- Stops a robot's shoulder at both ends of its ±170° turn, from behind, on top of the base's connector box.
- Seat: flat, from 108.5 to 170 mm behind the turning axis and ±52 mm wide. A 10 mm dowel at 123 mm; M8 threads 20 mm to either side of it. An earth terminal stands 37 mm to one side, at 150 mm.
- Lug on the shoulder: reaches 125 mm radius, 17 mm wide at its tip, each flank spreading 8° inward. It sweeps from 17 to 31 mm above the seat, and must land flat 1° past the range.
- Pads of urethane, 16 x 12 x 3 mm, go between.
- Shoulder drum: 107 mm radius. Lifting eyes pass 29 mm above the seat.
- Drive's peak: 395 N m, to be held without damage. A crash brings about 200 J; the cast lug yields at 23 kN and must survive.
- Dry, dusty hall; 1,000 a year.

The stop must be stiff for the drive yet give way before the lug in a crash. So it is a C seen from the side: a 10 mm foot, a 12 mm post at the rear, and a blade reaching back from the post toward the axis, free of the foot. It is milled from S355, which bends a long way before it breaks.

The blade is 16 mm thick and 12 high. The lug presses about 40 mm from its root with 395 / 0.118 = 3.35 kN. That is 134 N m on 12 × 16² / 6 = 512 mm³, or 262 MPa, below the 345 at which S355 of this thickness yields. In a crash it should bend at an estimated 9 to 13 kN and take up some 240 J, still to be tested. The bent stop is then renewed.

Its flanks taper by 17° each toward the tip, so lug and pad meet flat. The dowel takes the shear. The screw heads are sunk to stay below the lug's path, and the total height of 27 mm clears the eyes.

CAD program (FreeCAD, mm):

```python
"""J1 stop. The origin is the dowel's centre on the seat; x looks toward the turning axis J1, 123 mm away, and z up."""

import math
import FreeCAD as App
import Part
from FreeCAD import Vector


def sin(angle):
    return math.sin(math.radians(angle))


def cos(angle):
    return math.cos(math.radians(angle))


def tan(angle):
    return math.tan(math.radians(angle))


def both(*points):
    """The points and their mirror images across the first axis."""
    return tuple((a, way * b) for a, b in points for way in (1, -1))


RANGE = {"J1": (-170, 170), "J2": (-100, 135), "J3": (-136, 153), "J4": (-270, 270), "J5": (-120, 120), "J6": (-360, 360)}  # degrees; only J1, the shoulder's turn, counts here
GRIP = 0.03
CLEAR = {3: 3.4, 4: 4.5, 5: 5.5, 6: 6.6, 8: 9, 10: 12}
STOP_AT, STOP_ENDS, STOP_WIDE, STOP_HIGH = -123, (-47, 13), 60, 27  # the ends from its dowel
STOP_FOOT, STOP_POST, STOP_SCREWS, STOP_SEAT = 10, 12, both((0, 20)), 6  # the last is the steel under the screws' heads
BLADE_THICK, BLADE_HIGH, BLADE_ROOT = 16, 12, 5.5  # it stands out from the post toward the J1 axis; the last is a radius
STOP_OVERRUN, STOP_DOWEL = 1, 10  # the blade's flanks lie flat on the lug so many degrees past the range; a dowel takes the shear
SMALL_BUFFER = (16, 12, 3)  # urethane pads on the J1 stop
LUG_REACH = 125
LUG_HALF = 8.5
LUG_TAPER = 8

STOP_LEAN = 180 - RANGE["J1"][1] - STOP_OVERRUN + LUG_TAPER


def blade(x):
    """Half the thickness of the J1 stop's blade at x, where its flanks taper."""
    flank = LUG_HALF * cos(LUG_TAPER) + LUG_REACH * sin(LUG_TAPER)
    return -(STOP_AT + x) * tan(STOP_LEAN) - (flank + SMALL_BUFFER[2]) / cos(STOP_LEAN)


BLADE_FROM = STOP_ENDS[0] + STOP_POST


def blade_flank(way):
    """The space beside the blade, on the side of y that way gives, with the root's radius in its corner."""
    def at(x, y):
        return Vector(x, way * y, STOP_FOOT)

    half, r = BLADE_THICK / 2, BLADE_ROOT
    first, last = at(BLADE_FROM, half + r), at(BLADE_FROM + r, half)
    middle = at(BLADE_FROM + r - r * cos(45), half + r - r * sin(45))
    root = Part.Arc(first, middle, last).toShape()
    sides = Part.makePolygon([
        last,
        at((blade(0) - half) / tan(STOP_LEAN), half),
        at(30, blade(30)),
        at(30, STOP_WIDE),
        at(BLADE_FROM, STOP_WIDE),
        first,
    ])
    face = Part.Face(Part.Wire([root] + sides.Edges))
    return face.extrude(Vector(0, 0, STOP_HIGH + 1 - STOP_FOOT))


stop = Part.makeBox(STOP_ENDS[1] - STOP_ENDS[0], STOP_WIDE, STOP_HIGH, Vector(STOP_ENDS[0], -STOP_WIDE / 2, 0))

# flanks of the blade
for way in (1, -1):
    stop = stop.cut(blade_flank(way))

# slot under the blade
stop = stop.cut(Part.makeBox(30 - BLADE_FROM, 2 * BLADE_THICK, STOP_HIGH - BLADE_HIGH - STOP_FOOT,
                             Vector(BLADE_FROM, -BLADE_THICK, STOP_FOOT)))

# screws and their heads
for x, y in STOP_SCREWS:
    stop = stop.cut(Part.makeCylinder(14 / 2, STOP_FOOT - STOP_SEAT + 4, Vector(x, y, STOP_SEAT)))
    stop = stop.cut(Part.makeCylinder(CLEAR[8] / 2, STOP_SEAT + 2, Vector(x, y, -1)))

# dowel
stop = stop.cut(Part.makeCylinder((STOP_DOWEL - GRIP) / 2, STOP_FOOT + 2, Vector(0, 0, -1)))

result = stop.removeSplitter()
Part.show(result)
```
